On a lifting frame of 40 x 40 mm slotted profile, a bracing crossbar lies on top of two rails and may stand up to 12.5° off square. This part fixes it at a crossing, one on each side of the bar. Measured from the corner where the bar's side meets the rail's top, the bar's slot runs 20 mm up; the rail's slot runs along the middle of its top face. Each slot takes M8 button-head screws, 14 mm across the head, in sliding nuts. The bracket must let the angle be chosen at assembly and then resist racking; it carries no panel weight. It gets wet on site. Yearly need: 4,000.

The angle isn't fixed, so each leg gets a single 9 mm hole: the foot can swivel on its screw until the upright lies flat on the bar. Two holes in the foot would tie it to one angle.

The upright's hole is 20 mm up, on the bar's slot. The foot's hole is 21.5 mm out, which leaves 8 mm between the screw's head and the inside of the bend. Both legs are 35 mm long and 28 mm wide, so the 14 mm heads bear fully, and the free corners are clipped by 7 mm.

It is laser cut from 3.04 mm S235 and bent once, with a 3.1 mm inner radius. Zinc plating protects the cut edges too.

The model, in CadQuery:

```python
"""Angle bracket. The upright lies against the crossbar at x = 0, the foot on the rail."""

import cadquery as cq

PROFILE = 40
HALF = PROFILE / 2
M8_CLEAR = 9
BRACKET_T, BRACKET_R, BRACKET_W, BRACKET_LEG, BRACKET_HOLE, BRACKET_CLIP = 3.04, 3.1, 28, 35, 21.5, 7

side = BRACKET_W / 2
section = [
    (0, 0),
    (BRACKET_LEG, 0),
    (BRACKET_LEG, BRACKET_T),
    (BRACKET_T, BRACKET_T),
    (BRACKET_T, BRACKET_LEG),
    (0, BRACKET_LEG),
]

bracket = cq.Workplane("XZ").polyline(section).close().extrude(side, both=True)

# the bend, inside and outside
bracket = bracket.edges(cq.selectors.NearestToPointSelector((BRACKET_T, 0, BRACKET_T))).fillet(BRACKET_R)
bracket = bracket.edges("|Y and <X and <Z").fillet(BRACKET_R + BRACKET_T)

# the clipped corners of the foot and the upright
bracket = bracket.edges("|Z and >X").chamfer(BRACKET_CLIP)
bracket = bracket.edges("|X and >Z").chamfer(BRACKET_CLIP)

# the screw holes
bracket = bracket.faces("<Z").workplane(origin=(BRACKET_HOLE, 0, 0)).hole(M8_CLEAR)
bracket = bracket.faces("<X").workplane(origin=(0, 0, HALF)).hole(M8_CLEAR)

result = bracket
```
